This cover closes the unloading side of a plasma cleaner above its deck, lets strips out, and must come off for service with its screws left in place. Measured back from the cabinet's front and up from the deck, M5 screws stand in the frame at 42 and 743.5 mm back, each 15, 431 and 858 up, and at 393 back, 858 up; a neighbouring housing's M5 screws pass through at 42 and 743.5 back, 116 up. Strips 130 wide leave at 245 to 375 back, 224 up, pushed by fingers that rise to 252, and sensors touch or cross its plane as far as 418 back and as low as 183 up; what crosses it begins 185 up. The roof's rim lies 878 up, the door's edge 20 back, but 61 back from 878 up, and an earth tab sits inside at 655 back, 821 up; 40 are needed a year, without dies.

A flat cover with openings suits laser cutting, which needs no die. It is 1.5 mm DC01 sheet, 736 x 876 mm, powder coated, with the earth tab's blades masked.

Seven keyholes let it hang on the frame's screws: 11 mm holes pass the heads, and 5.5 mm slots hold the shanks once the panel has dropped by 8 mm. It weighs 7 kg, so each screw carries about 10 N. The price is that the roof must come off first, because its rim leaves only 2 mm above the panel. The door must stand open too, as its top reaches over the panel's front corner at the same height. Two plain 6.5 mm holes pass the housing's screws; the housing, too, has to come off before the panel.

The opening runs from 132 to 428 mm back and from 176 to 303 up, with corners of radius 12. That leaves 10 mm behind the sensors, 7 below them and 51 above the raised fingers. When the panel is lifted by 8 mm to come off, the opening's lower edge stands 184 up, still 1 mm under what crosses the plane; the sensor's body below that only touches the sheet's inner face.

CAD program (CadQuery, mm):

```python
"""Outlet panel."""

import cadquery as cq


def both(half, middle=0):
    return (middle - half, middle + half)


def grid(us, vs):
    return [(u, v) for u in us for v in vs]


CLEARANCE = {3: 3.4, 4: 4.5, 5: 5.5, 6: 6.6, 8: 9, 10: 11}
DEPTH = 760
SHEET = 1.5
DECK_Z = 624
FRAME_FRONT = 27
FRAME_BACK = DEPTH - SHEET
FRAME_MID, FRAME_DEPTH = (FRAME_FRONT + FRAME_BACK) / 2, FRAME_BACK - FRAME_FRONT
CAGE = 30
CAGE_TOP = 1497
CAGE_YS = both((FRAME_DEPTH - CAGE) / 2, FRAME_MID)
CAGE_ZS = (DECK_Z + CAGE / 2, CAGE_TOP - CAGE / 2)
PANEL_MID_Z = 1055
PANEL_FRONT = 24
UPPER_PANEL_H = 876
KEYHOLE_D, KEYHOLE_DROP = 11, 8
UPPER_PANEL_SCREWS = grid(CAGE_YS, (*CAGE_ZS, PANEL_MID_Z)) + [(FRAME_MID, CAGE_ZS[1])]
OUTLET_YS = (132, 428)
OUTLET_ZS = (800, 927)
TAB_Z = 740


def block(ys, zs, radius):
    """Extrudes a rectangle between limits through the sheet; radius rounds the edges that run along X."""
    return (
        cq.Workplane("YZ")
        .moveTo(ys[0], zs[0])
        .rect(ys[1] - ys[0], zs[1] - zs[0], centered=False)
        .extrude(SHEET)
        .edges("|X")
        .fillet(radius)
    )


def keyholes(panel, points):
    """The panel hangs on M5 screws at the points, and lifts off over their heads."""
    return (
        panel
        .pushPoints([(y, z - KEYHOLE_DROP / 2) for y, z in points])
        .slot2D(CLEARANCE[5] + KEYHOLE_DROP, CLEARANCE[5], 90)
        .cutBlind(SHEET)
        .pushPoints([(y, z - KEYHOLE_DROP) for y, z in points])
        .circle(KEYHOLE_D / 2)
        .cutBlind(SHEET)
    )


part = block((PANEL_FRONT, DEPTH), (0, UPPER_PANEL_H), 2)
part = part.cut(block(OUTLET_YS, [z - DECK_Z for z in OUTLET_ZS], 12))
part = keyholes(part, [(y, z - DECK_Z) for y, z in UPPER_PANEL_SCREWS])
part = part.pushPoints(grid(CAGE_YS, [TAB_Z - DECK_Z])).circle(6.5 / 2).cutBlind(SHEET)

result = part
```
